We need the last gear of a robot's wheel drive. It drives the output shaft through spring noses, and must let them slip either way at about 35 mN m when a child holds the wheel.

Datum: axis and underside of the gear, z up.
- Fixed steel pin, 1.2 mm, through the centre.
- Driving pinion: acetal, 9 teeth, module 0.4, 20 degrees, shifted +0.4, centres 7.0, teeth up to z 2.0.
- Output shaft, acetal: its spigot, 3.0 across, stands on the gear at z 2.0. Four noses with 0.4 mm end radius have their centres 3.28 from the axis, at 75, 105, 255 and 285 degrees, z 2.8 to 5.2. They are tuned to rise 0.22 mm before they slip, and should rest unstrained.
- The shaft leaves room 7.0 across up to z 5.2.

It turns at 85 rpm, greased, indoors. Yearly need: 40,000.

Two jobs share one moulding: a 26-tooth wheel, which 7.0 mm centres fix, and a star for the noses. Both mates are acetal, so I choose nylon for wear.

The noses reach in to 2.88 mm from the axis and may rise 0.22, so the star is 6.2 mm across. It has 12 notches, one every 30 degrees, so all four noses drop in together. The flanks stand at 45 degrees on both sides, for equal slip either way. The notch floor lies 0.05 mm below the resting noses, which therefore carry no strain. The star is 3 mm high and ends 0.2 mm under the shaft. A 3.3 mm well in it takes the spigot.

The web is 2 mm thick. At slip one tooth takes 35 / 5.2 = 6.7 N. At its tip, that gives 6 x 6.7 x 0.86 / (2 x 0.57²) = 53 MPa at the root. Dry nylon carries this; moist nylon is near its limit, so it must be tested.

CAD program (CadQuery, mm):

```python
"""Clutch gear. The last wheel, with the star that drives the output shaft. The flanks of its notches stand at 45 degrees."""

import math
import cadquery as cq

LEAD_IN = 0.3
MODULE, PRESSURE_ANGLE, SHIFT, BACKLASH = 0.4, 20, 0.4, 0.06
STEP_TEETH = 26
ADDENDUM = 1.1  # modules; the wheels' long tips keep a contact ratio of 1.2 with the bores' play taken up
WHEEL_DEDENDUM = 1.05  # 0.1 under the pinions' shortened tips
GEAR_BORE = 1.26
GATE_CIRCLE, GATE_WELL_D, GATE_WELL_H = 6.2, 1.3, 0.15  # three pin gates lie sunk in each wheel's web
CLUTCH_WEB, STAR_D, STAR_H, NOTCHES = 2, 6.2, 3, 12
ARM_T = 0.8
ARM_SWEEP = 75
NOSE_RIDE = 0.22  # the arms rest unstrained; at about 35 mN m their noses ride out of the notches
NOSE_AT = (STAR_D + ARM_T) / 2 - NOSE_RIDE
SPIGOT_D = 3


def polar(r, degrees):
    return r * math.cos(math.radians(degrees)), r * math.sin(math.radians(degrees))


def gear_outline(teeth):
    """Involute teeth, the first on +x. Pinions are shifted out and wheels in, so that centres stay standard."""
    shift, dedendum = -SHIFT, WHEEL_DEDENDUM
    pitch_r, alpha = MODULE * teeth / 2, math.radians(PRESSURE_ANGLE)
    base, root = pitch_r * math.cos(alpha), pitch_r + MODULE * (shift - dedendum)
    tip = pitch_r + MODULE * (ADDENDUM + shift)
    thick = MODULE * (math.pi / 2 + 2 * shift * math.tan(alpha)) - BACKLASH / 2

    def flank(r, side, at):
        roll = math.acos(min(base / r, 1))
        return polar(r, at + side * math.degrees(thick / 2 / pitch_r + math.tan(alpha) - alpha - math.tan(roll) + roll))

    mid, step = (2 * base + tip) / 3, 360 / teeth
    outline = cq.Workplane("XY").moveTo(*flank(root, -1, 0))
    for at in (k * step for k in range(teeth)):
        outline = (
            outline.lineTo(*flank(base, -1, at))
            .threePointArc(flank(mid, -1, at), flank(tip, -1, at))
            .threePointArc(polar(tip, at), flank(tip, 1, at))
            .threePointArc(flank(mid, 1, at), flank(base, 1, at))
            .lineTo(*flank(root, 1, at))
            .threePointArc(polar(root, at + step / 2), flank(root, -1, at + step))
        )
    return outline.close()


GATES = [polar(GATE_CIRCLE / 2, 120 * k) for k in range(3)]

apex, bottom, mouth = NOSE_AT - (ARM_T / 2 + 0.01) * math.sqrt(2), NOSE_AT - ARM_T / 2 - 0.05, STAR_D / 2 + 0.1
notch = [(bottom, apex - bottom), (mouth, apex - mouth), (mouth, mouth - apex), (bottom, bottom - apex)]

star = (
    cq.Sketch()
    .circle(STAR_D / 2)
    .circle(SPIGOT_D / 2 + 0.15, mode="s")
    .parray(0, ARM_SWEEP, 360, NOTCHES)
    .polygon(notch + notch[:1], mode="s")
)

gear = (
    gear_outline(STEP_TEETH)
    .extrude(CLUTCH_WEB)
    .faces("<Z")
    .workplane(origin=(0, 0, 0))
    .hole(GEAR_BORE)
    .faces("<Z")
    .edges(cq.selectors.NearestToPointSelector((0, 0, 0)))
    .chamfer(LEAD_IN)
)
gear = gear.union(cq.Workplane("XY", origin=(0, 0, CLUTCH_WEB)).placeSketch(star).extrude(STAR_H))
gear = gear.cut(cq.Workplane("XY").pushPoints(GATES).circle(GATE_WELL_D / 2).extrude(GATE_WELL_H))

result = gear
```
